A sack gripper's jaw swings on this shaft. All positions are from its middle. Two bearings with 25 mm bores carry it at ±165 mm. Two swing arms, 15 mm thick, sit at ±245 mm with 25.2 mm bores. Each must turn with the shaft, through a 6 mm spring pin across its hub.

An air cylinder works on one arm only: 1,180 N, level, 263 mm from the middle and 69 mm above the axis, or 82 N m. The shaft passes about half of that torque to the other arm. Sack and clamp add some 360 N downward at each arm. The jaw opens and shuts for every sack, in dust and wash water, close to food and feed bags. 800 a year.

The bearings set the diameter, so the question is whether 25 mm is enough. The worst bending is at the bearing beside the cylinder: 1,180 N × 98 mm level and 360 N × 80 mm down combine to 119 N m, or 78 MPa. Passing 41 N m to the far arm adds 13 MPa of shear. Stainless 304 bears both and needs no coating that could flake near the bags.

Ground bar already has the fit that the bearings want, 24.98 mm, so the diameter is left alone. The bar is cut to 520 mm, which lets 7.5 mm show beyond each arm. The ends are faced and chamfered 1 mm, to enter the bearings easily.

Two 6 mm holes go right through at ±245 mm, both in the same direction, so the arms line up with each other. The holes lie outside the bearings, where the bending is small.

CAD program (build123d, mm):

```python
"""Rocker shaft."""

import math
from typing import NamedTuple
from build123d import *

class Cut(NamedTuple):
    """Equal machined features at spots on a face whose normal points out of the metal."""
    name: str
    kind: str  # faced, bored, sunk, grooved, backfaced (both sides of a gap), drilled, reamed, tapped (blind) or threaded (through)
    face: Plane
    d: float
    depth: float  # of a faced pad: the height that is cleared over it
    spots: tuple = ((0, 0),)
    pitch: float = 0  # of a fine thread
    cored: float = 0  # the opening that is there beforehand
    edge: float = 0  # the chamfer on a sunk seat whose mouth the hand meets


class Round(NamedTuple):
    """A turned piece along Z: steps of (diameter, length) or (thread, length, pitch)."""
    start: float
    outside: tuple
    inside: tuple = ()
    edge: float = 0.5
    cone: tuple = ()  # width and height of a cone at the upper end


def grid(xs, ys):
    return tuple((x, y) for x in xs for y in ys)


LEAD_IN = 0.8
PITCH = {3: 0.5, 4: 0.7, 5: 0.8, 6: 1, 8: 1.25, 10: 1.5, 12: 1.75, 16: 2, 20: 2.5, 24: 3}
TAP_LEAD = 3  # pitches drilled beyond a blind thread
DRILL_POINT, REAM_LEAD = 118, 0.5
ROCKER_D = 25
ARM_X = 245
ROCKER = Round(-260, ((ROCKER_D - 0.02, 520),), edge=1)
ROCKER_CUTS = [Cut("cross pins", "drilled", Plane((0, ROCKER_D / 2, 0), (0, 0, 1), (0, 1, 0)), 6, ROCKER_D + 1, grid((-ARM_X, ARM_X), (0,)))]


def peg(face, d, length):
    """A plain cylinder that stands on a face, or goes into it if the length is negative."""
    return Solid.make_cylinder(d / 2, abs(length), face.offset(min(length, 0)))


def spun(points):
    """A closed profile (radius, z) revolved about Z."""
    with BuildPart() as part:
        revolve(Face(Wire.make_polygon([(r, 0, z) for r, z in points])), Axis.Z)
    return part.part


def tap_drill(cut):
    return round(cut.d - (cut.pitch or PITCH[cut.d]), 2)


def cutter(cut):
    """What a feature takes away."""
    r, z = cut.d / 2, -cut.depth
    point = lambda radius, at: [(radius, at), (0, at - radius / math.tan(math.radians(DRILL_POINT / 2)))]
    if cut.kind == "faced":
        return peg(Plane.XY, cut.d, cut.depth)
    if cut.kind == "bored" or cut.edge:
        edge = cut.edge or LEAD_IN
        return spun([(0, 0), (r + edge, 0), (r, -edge), (r, z), (0, z)])
    if cut.kind == "drilled":
        return spun([(0, 0), (r, 0), *point(r, z)])
    if cut.kind == "reamed":
        return spun([(0, 0), (r, 0), (r, z), (r - 0.1, z), *point(r - 0.1, z - REAM_LEAD)])
    if cut.kind == "tapped":
        core = tap_drill(cut) / 2
        return spun([(0, 0), (r, 0), (r, z), (core, z), *point(core, z - TAP_LEAD * (cut.pitch or PITCH[cut.d]))])
    return peg(Plane.XY, cut.d, z)


def machine(cuts):
    """Takes the machined features out of the part that is being built."""
    if cuts:
        add([cut.face.location * Pos(x, y) * tool for cut, tool in zip(cuts, map(cutter, cuts)) for x, y in cut.spots], mode=Mode.SUBTRACT)


def contour(shape, inner=False, reliefs=True):
    """The line (radius, z) of a turned piece's outside or bore, with its chamfers and thread reliefs."""
    steps, way = (shape.inside, -1) if inner else (shape.outside, 1)
    blind = inner and sum(s[1] for s in steps) < sum(s[1] for s in shape.outside)
    sizes = [-math.inf, *(way * s[0] for s in steps), math.inf if blind else -math.inf]
    line, z = [], shape.start
    for k, (d, length, *pitch) in enumerate(steps):
        r, ends = d / 2, []
        for other, at, inward in ((sizes[k], z, 1), (sizes[k + 2], z + length, -1)):
            edge = 0.75 * pitch[0] if pitch else shape.edge
            if way * d - other > 2 * edge:
                ends.append([(r - way * edge, at), (r, at + inward * edge)])
            elif pitch and reliefs and not inner:
                ends.append([(r - edge, at), (r - edge, at + 2 * inward * pitch[0]), (r, at + 2 * inward * pitch[0])])
            else:
                ends.append([(r, at)])
        line += [p for p in ends[0] + ends[1][::-1] if p not in line[-1:]]
        z += length
    if shape.cone and not inner:
        line[-2:] = (r, z - shape.cone[1]), (r - shape.cone[0], z)
    return line


shape = ROCKER
cuts = ROCKER_CUTS

outside, inside = contour(shape), contour(shape, True)
if not inside or inside[-1][1] < outside[-1][1]:
    inside += [(0, inside[-1][1] if inside else shape.start), (0, outside[-1][1])]
with BuildPart() as part:
    add(spun(outside + inside[::-1]))
    machine(cuts)

result = part.part
```
